Two jobs fall to this part at the lower end of a lock bolt: it clamps a lever plate, and it tells an inductive M8 switch that the bolt is up. Take the underside of the lever plate as zero, bolt up; the lever is 5 mm thick and its end is rounded at 14 mm from the bolt's axis. The bolt's M14x1 stud reaches 9.5 mm down and is hollow, with a 9.5 mm spring coming out of it. The switch lies level, pointing at the bolt's axis, 6.3 mm down, and its face can be set from 18.5 mm off that axis outwards. Bolt and part drop 7 mm to unlock, and then the switch must see nothing near. The room is a 41.5 mm bore, ending in a pocket 38 mm across whose floor is 17.3 mm down. It can be reached only from below, and may have to pull with 700 N; 500 a year.

A steel nut can be the switch's target itself, so no separate flag is needed. It is turned from C45 bar and tapped M14x1 right through so the spring can pass.

The lower part is a rim 36 mm across and 4.5 thick, from 5.3 to 9.8 down. With the bolt up it stands in front of the switch, which is set 0.7 mm away. With the bolt down, the rim is below the switch's face, which then looks at the 20 mm neck and the lever's end, at least 4 mm further in. The rim still clears the pocket's floor by 0.5 mm at the bottom of the stroke.

The neck bears on the lever plate. A hexagon would spoil the round rim, and there is no room for a socket around it, so two 4 mm holes, 26 apart, take a pin spanner from below.

The model, in FreeCAD:

```python
"""Tail nut, with the bolt up. z points up along the bolt's axis; the lever plate's underside, the brief's zero, is at z = 19.8."""

import FreeCAD as App
import Part
from FreeCAD import Vector


def both(x, z):
    return [(-x, z), (x, z)]


M14X1 = (14, 1, 13)
PINION_Z = 14.5
SHOULDER = 10.3
TAIL_Z = PINION_Z + SHOULDER
SHIFT_T = 5
NUT_D = 20
NUT_TOP = TAIL_Z - SHIFT_T
NUT_HOLE = 4
FLAG_D, FLAG_Z, NUT_HOLES = 36, (10, 14.5), both(13, 0)  # the tail nut's rim faces the lock sensor only when the bolt is up

flag = Part.makeCylinder(FLAG_D / 2, FLAG_Z[1] - FLAG_Z[0], Vector(0, 0, FLAG_Z[0]))
nut = flag.fuse(Part.makeCylinder(NUT_D / 2, NUT_TOP - FLAG_Z[0], Vector(0, 0, FLAG_Z[0])))

holes = [Part.makeCylinder(M14X1[0] / 2, TAIL_Z)]
for x, y in NUT_HOLES:
    holes.append(Part.makeCylinder(NUT_HOLE / 2, TAIL_Z, Vector(x, y, 0)))
nut = nut.cut(holes).removeSplitter()

result = nut
Part.show(result)
```
